A small electronics box, 80 × 52 mm, hangs under a larger one on a robot that works in the rain, and this lid closes it and joins the two. From the lid's centre, the small box offers M3 threads at (±35, ±21) mm, and its rim holds a 2 mm foam gasket in a seat 1.4 mm deep, which seals against a flat face; the flat wall of the larger box lies against the other face, with M3 screws coming through it at (19.9, −1.8) and (−22, 16.2) and a 22 × 20 mm cable opening centred at (−1.5, 3). Foam seals 2 mm thick go between lid and wall: rings of 13 mm outside and 9 mm inside round both screws, and a frame 2.5 mm wide round the opening. Sixty a year are needed.

The lid works on both faces: it closes the small box below and lies flat on a wall above. I print it in ASA, 4 mm thick, with the sealing face up so that its grooves come out clean, and paint it against seepage between layers.

The thickness suits 4 mm heat-set inserts, which take the two screws from the larger box. The four screws into the small box are countersunk in the upper face, so nothing stands proud of it.

Each opening in the wall above has its own groove, 1.4 mm deep. The 2 mm foam is squeezed by 0.6 mm when the faces meet, and the plastic takes the screw force. Each groove clears the outside of its seal by 0.2 mm. Under the grooves 2.6 mm of lid remains. The cable opening matches the wall's 22 × 20 mm, so plugs pass straight through.

The part in CadQuery (millimetres):

```python
"""Amplifier lid."""

import cadquery as cq

FRAME_Y = 76
BACK_T = 5
PRINT_PLAY = 0.2
BOX_H = 130
BOX_CORNER = 3
GASKET_SEAT = 1.4
LEAD_DEPTH = 34
FRONT_LEADS = (2, 36)
AERIAL_AT = (-42, 22)
FRAME_SEAL_W = 2.5
AMP_BOX_AT = (-18, -116)
AMP_BOX_TURN = 8
AMP_BOX_SIZE = (80, 52, 21)
AMP_LID_T = 4
AMP_POST_INSET = 5
AMP_SEAL = (13, 9)
AMP_WINDOW_AT = (-1.5, 3)
AMP_WINDOW = (22, 20)
CLEARANCE = {3: 3.4, 4: 4.5, 5: 5.5, 6: 6.6}
SUNK_HEAD = 2.24  # ISO 10642 head, in diameters


def corners(width, height, about=(0, 0)):
    return [(about[0] + x * width / 2, about[1] + y * height / 2) for x in (-1, 1) for y in (-1, 1)]


BOX_Y = FRAME_Y + BACK_T
AMP_POSTS = corners(AMP_BOX_SIZE[0] - 2 * AMP_POST_INSET, AMP_BOX_SIZE[1] - 2 * AMP_POST_INSET)

AMP_IN_BOX = cq.Plane(
    origin=(AMP_BOX_AT[0], -BOX_H / 2 - AMP_BOX_SIZE[2], -AMP_BOX_AT[1] - BOX_Y),
    xDir=(1, 0, 0),
    normal=(0, 1, 0),
).rotated((0, 0, AMP_BOX_TURN))
AMP_SCREWS = [
    AMP_IN_BOX.toLocalCoords(cq.Vector(along, BOX_H / 2, depth)).toTuple()[:2]
    for along, depth in ((FRONT_LEADS[0], LEAD_DEPTH), AERIAL_AT)
]


def seal_seat(window, play=0):
    """The seat of the foam frame round a window."""
    width, height = [side + 2 * (FRAME_SEAL_W + play) for side in window]
    return (
        cq.Workplane("XY")
        .box(width, height, GASKET_SEAT, centered=(True, True, False))
        .edges("|Z")
        .fillet(FRAME_SEAL_W + play)
    )


cover = (
    cq.Workplane("XY")
    .box(*AMP_BOX_SIZE[:2], AMP_LID_T, centered=(True, True, False))
    .edges("|Z")
    .fillet(BOX_CORNER)
    .faces(">Z")
    .workplane(origin=(0, 0, AMP_LID_T))
    # M3 heat-set inserts
    .pushPoints(AMP_SCREWS)
    .hole(4)
    .pushPoints(AMP_SCREWS)
    .circle(AMP_SEAL[0] / 2 + PRINT_PLAY)
    .circle(AMP_SEAL[1] / 2 - PRINT_PLAY)
    .cutBlind(-GASKET_SEAT)
    .pushPoints([AMP_WINDOW_AT])
    .rect(*AMP_WINDOW)
    .cutBlind(-AMP_LID_T)
    # A seal lies round each hole into the control box
    .cut(seal_seat(AMP_WINDOW, PRINT_PLAY).translate((*AMP_WINDOW_AT, AMP_LID_T - GASKET_SEAT)))
    .pushPoints(AMP_POSTS)
    .cskHole(CLEARANCE[3], SUNK_HEAD * 3, 90)
)

result = cover
```
